- A rail catch under a transformer's foot has to return by itself after a screwdriver has drawn it out 2.5 mm. This part pushes it back.
- Datum: the foot's middle and underside; y rearward, z up. Sizes in mm.
- Foot: two lugs, x 35.5 to 38 on either side. Each has a notch open to the rear, 2.5 high, centred at z 5.3, with its closed end at y −47.4.
- Catch: a finger 12 wide, with its front face at y −48 at rest and −50.5 drawn out.
- Force on the finger: about 5 N rearward at rest. Drawing the catch may take 40 N at most, friction included.
- Room: x ±46, y −58 to −44 (−54 to −44 between the lugs), z 0 to 7.9.
- It is fitted from below, after the catch, and must not creep out sideways.
- Cabinet air up to 40 °C; 20,000 a year.

About 5 N is wanted at rest, and well under 40 N at the end of the stroke. A straight wire across the two lugs does this in a flat space, with the catch's finger bowing its middle.

I use 1.2 mm spring steel wire over the 71 mm between the lugs, which gives 48 × 206,000 × 0.102 / 71³ = 2.8 N/mm. The finger and notches bow it by 1.8 mm, so it starts at 5 N. At 4.3 mm it gives 12 N, and the stress is 12.1 × 71 / 4 / 0.17 = 1,265 MPa.

A 1.5 mm wire would reach 32 N and leave little for friction. A 1.0 mm wire would start at only about 2 N.

Each end is bent forward into an 8 mm tail, which stops the wire from slipping out of its lug. The bends begin outside the lugs, so straight wire lies in the notches. Bending these two tails is the only forming.

The part in FreeCAD (millimetres):

```python
"""Slider spring. A straight wire with two tails, bowed by the slider's finger.

Drawn as fitted, at rest; x and y are the foot's, but z 0 is the wire's middle, 5.3 above the foot's underside.
"""

import math

import FreeCAD as App
import Part
from FreeCAD import Vector

FOOT_T = 2.5
SPRING_LUG_X = 36.75
SLIDER_T = 2
SLIDER_R = 1
FINGER_Y = -45
WIRE_D = 1.2
WIRE_R = 2.5
WIRE_BOW = 1.8
WIRE_X = 41
WIRE_TAIL = 8
WIRE_MID = FINGER_Y - SLIDER_R - SLIDER_T - WIRE_D / 2
WIRE_END = WIRE_MID + WIRE_BOW * WIRE_X / (SPRING_LUG_X - FOOT_T / 2)
WIRE_PATH = [(-WIRE_X, WIRE_END - WIRE_TAIL), (-WIRE_X, WIRE_END), (0, WIRE_MID), (WIRE_X, WIRE_END), (WIRE_X, WIRE_END - WIRE_TAIL)]


def fillet_polyline(points, radius):
    """An open wire through the points, with its inner corners rounded."""
    points = [Vector(x, y, 0) for x, y in points]
    edges = []
    start = points[0]
    for before, corner, after in zip(points, points[1:], points[2:]):
        u = (before - corner).normalize()
        v = (after - corner).normalize()
        half = u.getAngle(v) / 2
        setback = radius / math.tan(half)
        arc_start = corner + u * setback
        arc_mid = corner + (u + v).normalize() * (radius / math.sin(half) - radius)
        arc_end = corner + v * setback
        edges.append(Part.LineSegment(start, arc_start).toShape())
        edges.append(Part.Arc(arc_start, arc_mid, arc_end).toShape())
        start = arc_end
    edges.append(Part.LineSegment(start, points[-1]).toShape())
    return Part.Wire(edges)


path = fillet_polyline(WIRE_PATH, WIRE_R)
profile = Part.Wire(Part.Circle(Vector(*WIRE_PATH[0], 0), Vector(0, 1, 0), WIRE_D / 2).toShape())
spring = path.makePipeShell([profile], True, False)

result = spring
Part.show(result)
```
